- Job: a fin under an aircraft's tail that steadies its heading, carries the cruise motor's speed controller, and reaches the ground before the rear propeller does.
- Datum: the rear fixing screw, on the centreline, 140.4 mm above the ground.
- Two forks hang from the belly, each 20 long with a slot 3.2 wide and an M3 cross hole. The holes are at the datum, and 97.5 ahead and 3.4 below. Each slot ends 9.5 above its hole.
- The belly is 8.5 above the datum at the rear fork, and falls to 4.4 below it 196 ahead.
- The propeller turns 93 behind the datum; its tips pass 34 above the ground.
- The lower end, with a wear shoe, must lie 20 to 30 above the ground: ordinary landings sink the tail by 18.
- Controller: 60 x 24 x 11, on the left face, centred 56 ahead and 30 below, glued on and held by two ties 4.8 wide. The socket of its supply lead is glued on ahead of it.
- Side load in flight: about 3 N. Hard landings strike the heel.
- 200 a year.

The forks' slots ask for a flat plate 3 mm thick, and every other feature is an outline or a hole. Laser-cut plywood gives all that in one cut. It is stiff for its weight and is painted against damp.

The leading edge slopes from the belly down to a short heel. That puts about 1.7 dm² of area mostly aft, where it steadies the heading best, and lets the fin ride over an obstacle. A 40 mm radius joins slope and heel. The heel is straight for about 54 mm and lies 31 above the ground, which leaves room for a shoe under it.

Two tabs, 19 long, rise to the ends of the forks' slots. The M3 screws pass through the fin just below them, so a broken fin comes off with two screws once the battery is unplugged, the controller is unplugged from supply and motor, and the supply lead's socket is prised off the fin. The controller is prised off too, and both are glued to the new fin, the controller with two new ties. Between them the root follows the belly with a gap of 0.4, so the fin seats in its forks and not on the skin.

Four slots, 5.8 x 2.5, stand just above and below the controller for its ties.

The model, in CadQuery:

```python
"""Ventral fin. x runs forward and y up from the ground; the datum, the rear screw, is at x = -666, y = 140.4, and z = 0 is the left face. Two tabs stand in the forks under the belly"""

import cadquery as cq

SIDES = (1, -1)  # above, below the controller
PLY = 3
HULL_ROWS = [
    (-712, 151, 197, 23, 2, 3.6), (-690, 149.5, 198.5, 24.5, 2, 5), (-650, 148.5, 199.5, 26.5, 2.1, 6),
    (-560, 145, 200, 32.5, 2.4, 6), (-470, 136, 196, 38.5, 2.6, 6), (-412, 123, 185, 42, 2.8, 6), (-358, 110, 176, 46, 3, 6),
    (-295, 93, 178, 51, 3, 6), (-235, 85, 180, 53, 3, 6), (20, 85, 180, 53, 3, 6), (110, 84, 178, 52, 3, 6),
    (200, 84, 176, 50, 3.2, 6), (257, 86, 171, 45, 3.3, 6), (300, 91, 163, 38, 2.7, 6), (337, 96, 157, 31, 2.3, 6), (364, 99.5, 153.5, 27, 2, 6)]
YOKE_X = -570
RING_X = -676
RING_L = 20
FIN_X = (-706, -470)
FIN_TOE = -640
FIN_Z = 31
FORK_L = 20
FORK_SCREW = 8.5
M3_CLOSE = 3.2
CRUISE_ESC_AT = (-610, 110)
CRUISE_ESC = (60, 24, 11)
TIES_X = (-628, -592)
TIE_W = 4.8


def faired(rows, x):
    """The row at x, on curves through the rows that never overshoot them."""
    rates = [[(v - u) / (b[0] - a[0]) for u, v in zip(a, b)] for a, b in zip(rows, rows[1:])]
    slopes = [rates[0], *([2 * p * q / (p + q) if p * q > 0 else 0 for p, q in zip(a, b)] for a, b in zip(rates, rates[1:])), rates[-1]]
    k = min(max(sum(row[0] <= x for row in rows) - 1, 0), len(rows) - 2)
    h = rows[k + 1][0] - rows[k][0]
    t = (x - rows[k][0]) / h
    return [(1 + 2 * t) * (1 - t) ** 2 * a + t * (1 - t) ** 2 * h * p + t * t * (3 - 2 * t) * b + t * t * (t - 1) * h * q
            for a, b, p, q in zip(rows[k], rows[k + 1], slopes[k], slopes[k + 1])]


def belly(x):
    return faired(HULL_ROWS, x)[1]


FORKS_X = (YOKE_X + PLY / 2, RING_X + RING_L / 2)

rear, front = FIN_X
root = [(x, belly(x) - 0.4) for x in (rear + k * (front - rear) / 8 for k in range(9))]
blade = (
    cq.Workplane("XY")
    .polyline([(rear, FIN_Z), (FIN_TOE, FIN_Z), (front + 40, belly(front) + 35), (rear, belly(front) + 35)])
    .close()
    .extrude(PLY)
    .edges(cq.selectors.NearestToPointSelector((FIN_TOE, FIN_Z, PLY / 2)))
    .fillet(40)
)
under_belly = cq.Workplane("XY").polyline([*root, (front, 0), (rear, 0)]).close().extrude(PLY)
tabs = (
    cq.Workplane("XY")
    .pushPoints([(x, belly(x) - 2) for x in FORKS_X])
    .rect(FORK_L - 1, 6)
    .extrude(PLY)
)
screws = (
    cq.Workplane("XY")
    .pushPoints([(x, belly(x) - FORK_SCREW) for x in FORKS_X])
    .circle(M3_CLOSE / 2)
    .extrude(PLY)
)
ties = (
    cq.Workplane("XY")
    .pushPoints([(x, CRUISE_ESC_AT[1] + s * (CRUISE_ESC[1] / 2 + 1.25)) for x in TIES_X for s in SIDES])
    .rect(TIE_W + 1, 2.5)
    .extrude(PLY)
)

result = blade.intersect(under_belly).union(tabs).cut(screws).cut(ties)
```
